The vertical axis of a gantry loader is an arm that slides 790 mm through guide blocks on a carriage and carries a gripper with a 20 kg stack. From the arm's centre line, its back takes two size 20 rails at -16 and +38, 1,180 long with M5 screws at 60, and a 20 x 20 rack, 900 long, at -50; the pinion's force must not shift the rack. Gripper and top cap each fasten with four M8 at 56 x 96, the gripper also with two 6 mm dowels, and a 52 mm square cylinder, 62 high with its fitting, sits inside the lower end with a hose and leads from above. Allow for 200 N sideways at the stack, 1 m below the blocks. We build 30 a year, and every kilogram loads the axis motor.

Cylinder and hose have to go inside, so the arm is hollow: a 6063 profile of 80 x 120 mm, sawn to 1,220, with a 56 x 64 room down the middle that widens to 100 over its middle 34 mm. It weighs about 15 kg; a solid bar would weigh over 31.

The walls are 12 mm at front and back, which gives the screws of the rail at -16 thread; the rack and the other rail lie over the corners, where the metal is 23 mm deep. Sideways, the section has about 8 million mm⁴, so 200 N at 1 m bends it 0.12 mm.

Rails and rack lie on seats milled in one set-up, so they come out parallel. Ribs 3 mm high stand between them. One, 14 wide, is a shoulder for the rack on one side and the first rail on the other; a second, 6 wide, locates the other rail. Two dowels in the back take the rack's force, so its screws only clamp. The corners are left thick for the M8 threads in both ends.

The bare profile would hold neither rails, rack, gripper nor cap, so the arm has 54 threads and four dowel holes, with heights from the lower end:

- Rails: 20 M5 threads each, every 60 from 40 to 1,180; through the wall at -16, 13 deep at +38.
- Rack, which starts at 319.6: on the line at -48, six M6 threads 14 deep, every 150 from 369.6, and two holes 14 deep at 419.6 and 1,169.6, reamed to press in 6 mm dowels.
- Ends: four M8 threads at 56 x 96 in each, 15 deep below and 18 deep on top; below also two 6 mm reamed holes, 11 deep, at x 28, y 37 and x -28, y -37 in the model.

The model, in CadQuery:

```python
"""Arm, milled and drilled; z = 0 is its lower end, and its back faces -x."""

import cadquery as cq

SHOULDER_H = 3
RAIL_W = 20
MODULE, PINION_TEETH, RACK = 2, 22, 20
PINION_R = MODULE * PINION_TEETH / 2
Z_PINION = (-75, 2440)
Z_RACK_BACK = Z_PINION[0] + PINION_R + RACK - MODULE
ARM_W = 120
ARM_T = 80
ARM_Y = 5
ARM_Z = (2045, 3265)
Z_RAIL_YS = (-11, 43)


def about(size, middle=0):
    return (middle - size / 2, middle + size / 2)


def size_of(span):
    return span[1] - span[0]


def middle_of(span):
    return (span[0] + span[1]) / 2


def grid(centre, columns, rows, pitch):
    return [(centre[0] + (i - (columns - 1) / 2) * pitch[0], centre[1] + (k - (rows - 1) / 2) * pitch[1]) for i in range(columns) for k in range(rows)]


def drill(piece, mouth, points, corners):
    """Cuts a hole of (radius, depth) corners at each point of the mouth's workplane, along its normal."""
    cutter = cq.Workplane("XZ").polyline(corners).close().revolve(360, (0, 0, 0), (0, 1, 0)).val()
    return piece.cut(mouth.pushPoints(points).eachpoint(lambda place: cutter.moved(place), True))


def tapped(d, depth, pitch):
    """A blind thread, with its pilot hole running on below it."""
    r, pilot_r, pilot_depth = d / 2, (d - pitch) / 2, depth + 2.5 * pitch
    return [(0, 0), (r, 0), (r, depth), (pilot_r, depth), (pilot_r, pilot_depth), (0, pilot_depth)]


def reamed(d, depth, head):
    """A blind dowel hole; head: the mouth's width, with its lead-in."""
    r = d / 2
    return [(0, 0), (head / 2, 0), (r, head / 2 - r), (r, depth), (0, depth)]


ARM_WALL = 12
ARM_SEATS = [about(RACK, Z_RACK_BACK - ARM_Y - RACK / 2)] + [about(RAIL_W, y - ARM_Y) for y in Z_RAIL_YS]
ARM_RIBS = [(ARM_SEATS[0][1], ARM_SEATS[1][0]), (ARM_SEATS[2][0] - 6, ARM_SEATS[2][0])]
ARM_L = size_of(ARM_Z)
BACK = -ARM_T / 2

# Hollow extrusion: a thick back on -x for rails and rack, grooves in front and sides, screw bosses in the corners
section = (
    cq.Sketch()
    .rect(ARM_T, ARM_W)
    .vertices()
    .chamfer(2)
    .reset()
    .rect(ARM_T - 2 * ARM_WALL, 64, mode="s")
    .rect(34, ARM_W - 20, mode="s")
    .push(grid((ARM_T / 2, 0), 1, 5, (0, 20)))
    .rect(7, 6, mode="s")
    .reset()
    .push(grid((0, 0), 2, 2, (24, ARM_W)))
    .rect(6, 7, mode="s")
    .reset()
)
part = cq.Workplane("XY").placeSketch(section).extrude(ARM_L)
for span in ARM_RIBS:
    part = part.union(cq.Workplane("XY").center(BACK, middle_of(span)).rect(2 * SHOULDER_H, size_of(span)).extrude(ARM_L))

RACK_START, RACK_LINE = 319.6, -48
RAIL_SCREW_ZS, END_BOLTS = range(40, 1181, 60), grid((0, 0), 2, 2, (56, 96))

back = cq.Workplane("YZ", origin=(BACK, 0, 0))
part = drill(part, back, [(-16, z) for z in RAIL_SCREW_ZS], [(0, 0), (2.5, 0), (2.5, ARM_WALL), (0, ARM_WALL)])  # through the wall
part = drill(part, back, [(38, z) for z in RAIL_SCREW_ZS], tapped(5, 13, 0.8))
part = drill(part, back, [(RACK_LINE, RACK_START + d) for d in range(50, 801, 150)], tapped(6, 14, 1))
part = drill(part, back, [(RACK_LINE, RACK_START + d) for d in (100, 850)], reamed(5.98, 14, 6.98))  # the rack's dowels are pressed in

lower_end = cq.Workplane("XY")
upper_end = cq.Workplane(cq.Plane(origin=(0, 0, ARM_L), xDir=(1, 0, 0), normal=(0, 0, -1)))
part = drill(part, lower_end, END_BOLTS, tapped(8, 15, 1.25))  # gripper
part = drill(part, upper_end, END_BOLTS, tapped(8, 18, 1.25))  # top cap
part = drill(part, lower_end, [(s * 28, s * 37) for s in (-1, 1)], reamed(6, 11, 7))  # the gripper's dowels slide in

result = part
```
